- Seals the connector plate on a robot arm's elbow against dust and splashes, to IP54.
- Plate: flat steel, 4 mm thick, 90 × 64 mm with 9 mm corner radii.
- Housing: a milled aluminium face of about 94 × 68 mm, with a central opening of 74 × 48 mm whose corners have a 14 mm radius.
- Four M4 screws on a 76 × 50 mm rectangle, centred on the plate, draw the two together.
- The fitted gap is 0.8 mm.
- The plate comes off now and then to add wiring, and the joint must close again. Traces of grease are likely.
- 150 a year.

Two flat, stiff faces and a 0.8 mm gap suit a plain sheet gasket. NBR of 1 mm is squeezed by a fifth, resists grease, and can be used again after the plate has been off.

It is cut from sheet, so the shape costs nothing extra and can follow both neighbours. The outside matches the plate, so nothing sticks out to be caught. The window matches the housing's opening, which leaves an 8 mm land along the sides.

The screws are the narrow places. The 14 mm window corners curve away from them, and about 5 mm of rubber stays between each 4.5 mm hole and the window. On the outside nearly 4 mm remains. The ring is therefore unbroken on both sides of every screw.

The model, in CadQuery:

```python
"""Port gasket."""

import cadquery as cq

GASKET_T = 1
PORT_SIZE = (90, 64)
CLEAR = {3: 3.4, 4: 4.5, 5: 5.5, 6: 6.6, 8: 9, 10: 11, 12: 13.5, 16: 18}

PORT_SCREWS = (PORT_SIZE[0] - 14, PORT_SIZE[1] - 14)
thickness = GASKET_T

window = (
    cq.Workplane("XY")
    .rect(PORT_SIZE[0] - 16, PORT_SIZE[1] - 16)
    .extrude(thickness)
    .edges("|Z")
    .fillet(14)
)
holes = (
    cq.Workplane("XY")
    .rarray(*PORT_SCREWS, 2, 2)
    .circle(CLEAR[4] / 2)
    .extrude(thickness)
)

part = (
    cq.Workplane("XY")
    .rect(*PORT_SIZE)
    .extrude(thickness)
    .edges("|Z")
    .fillet(9)
    .cut(window)
    .cut(holes)
)

result = part
```
